People fetching pallets from an automatic cell must see the safety warnings before they reach the opening. The place for them is the front of the painted steel post beside it.

- Post face: 120 mm wide, flat over the middle 108 mm; the edges are rounded.
- Free height: from the top of a control box at 1207 mm to a guard frame at 1555 mm above the floor.
- The board carries a printed text and symbols, and should use the space well.
- The post is a thin tube already fitted with threads for other things; no new holes in it.
- Pallet trucks and sleeves brush past, so no sharp corners.
- Dry hall, 10 to 30 °C, wiped clean now and then; 30 a year.

With no new holes allowed, the board is glued, so it has to lie fully on the flat of the post. At 102 mm wide it stays 3 mm inside the 108 mm flat on each side.

It is 210 mm high. Centred at 1380 mm it reaches from 1275 to 1485 mm, near eye level, with 68 mm free above the control box and 70 mm below the guard.

PVC sheet takes print, survives wiping and does not rust. At 3 mm it stays flat while the glue sets and stands out little from the post. The corners have a 3 mm radius, so they neither catch a sleeve nor start to peel.

The outline is milled from sheet. For 30 a year that needs no cutting die, and the size can follow a customer's own text.

CAD program (CadQuery, mm):

```python
"""Warning board. Its origin is the middle of its glued back, 1380 above the floor; z is up, and the printed face looks toward -y."""

import cadquery as cq

result = (
    cq.Workplane("XY")
    .box(102, 3, 210)
    .translate((0, -1.5, 0))
    .edges("|Y")
    .fillet(3)
)
```
